Carried on the lower end of a guitar switch's steel lever, this part pushes two contact springs aside, insulates them from the lever and lets them hold it at each end. From the pivot downward, the lever's stem is 2 mm thick from 2.8 to 8.5 mm, with a 2.6 mm head on its last 0.8 mm. On each side a spring's face stands 2.9 mm from the axis up to 10 mm below the pivot; above that it curves away on a 1.86 mm radius through 65° and runs on for 1.5 mm. Centred, both springs should press lightly. At 20° lean the pushed spring must have slipped under this part and drive it onward. It pushes sideways with up to 7 N, greased. The slot above is 6.3 mm wide along the pivot pin. An assembly fork must be able to turn the lever. Yearly need: 200,000.

Sliding under load and insulating together point to acetal, moulded straight round the stem so that its head locks it on.

The foot is 6 mm across, so both springs touch it at the centre. Its sole is 9.7 mm below the pivot, just above the start of the spring's curve, and the edge is rounded by 0.4 mm to ride up that curve. At 20° the sole stands at 70° to the spring's upright face and the flared end at 65°. With a flat sole, only the rim therefore bears, beyond the pivot's line, and the spring pushes the lever onward.

Above the foot's 0.8 mm rim the body narrows to a 4.1 mm hub, which clears the slot and leaves about 1 mm of wall round the stem.

Two flats 4.6 mm apart take the assembly fork. The mould parts and gates on them, so no seam crosses the sliding faces.

The part in CadQuery (millimetres):

```python
"""Actuator."""

import cadquery as cq

STEM_D, STEM_Z, STEM_L, ANCHOR_D, ANCHOR_L = 2, -2.8, 5.7, 2.6, 0.8  # the actuator is moulded round the stem and its head
HUB_D, HUB_L = 4.1, 4.4
CAM_D, CAM_R, CAM_RIM, CAM_FLATS = 6, 0.4, 0.8, 4.6  # a fork on the flats turns the lever's hole to the pin
SOLE_Z = -9.7  # flat, so that only the rim bears

stem = (
    cq.Workplane("XY", origin=(0, 0, STEM_Z - STEM_L))
    .circle(ANCHOR_D / 2)
    .extrude(ANCHOR_L)
    .faces(">Z")
    .workplane()
    .circle(STEM_D / 2)
    .extrude(STEM_L - ANCHOR_L)
)

actuator = (
    cq.Workplane("XZ")
    .moveTo(0, SOLE_Z)
    .lineTo(CAM_D / 2 - CAM_R, SOLE_Z)
    .tangentArcPoint((CAM_R, CAM_R))
    .lineTo(CAM_D / 2, SOLE_Z + CAM_RIM)
    .lineTo(HUB_D / 2, STEM_Z - HUB_L)
    .lineTo(HUB_D / 2, STEM_Z)
    .lineTo(0, STEM_Z)
    .close()
    .revolve(360, (0, 0, 0), (0, 1, 0))
    .intersect(cq.Workplane("XY").box(CAM_FLATS, 2 * CAM_D, -3 * SOLE_Z))
    .cut(stem)
)

result = actuator
```
